- Gives a treadmill's lift frame a threaded pivot seat on each upright, which is a 60 x 2 mm round steel tube.
- Datum: the upright's axis, measured inboard. The seat's face must lie at 31 mm, square to the cross axis.
- A shoulder screw goes in from inboard: 12 mm shoulder, M10 thread 16.4 mm long. The shoulder tightens against the seat's face.
- On one side a 20 mm nylon washer also runs against that face.
- The lift frame loads the screw with up to 2,200 N, mostly forward, centred 5.4 mm inboard of the face. It swings through 36°.
- Only the tube's inboard wall may be opened.
- Two per machine, 60,000 a year.

A 2 mm wall holds little more than one turn of M10, so the thread needs a body of its own. I use 24 mm mild steel bar, sawn to 30 mm, drilled and tapped right through. It is weldable and needs no turning. The screw's 16.4 mm of thread is engaged in full.

The sleeve sits in a 24 mm hole in the inboard wall and stands 1 mm proud of the tube's crown. That keeps the washer clear of the round tube. The 24 mm face also carries all of the 20 mm washer.

The ring weld takes the load at a lever of about 9 mm: 2,200 x 9 = 20 N·m. On a ring of 24 mm with a 2 mm throat that is 22 MPa. The sleeve is coated with the stand, its thread masked.

CAD program (OpenSCAD, mm):

```openscad
// Pivot sleeve. The seat's face is at y = 0, 31 mm inboard of the upright's axis; +y points outboard.

$fn = 96;

SLEEVE_D = 24;
SLEEVE_L = 30;
BORE_D = 10;

rotate([-90, 0, 0])
    linear_extrude(height = SLEEVE_L)
        difference() {
            circle(d = SLEEVE_D);
            circle(d = BORE_D);
        }
```
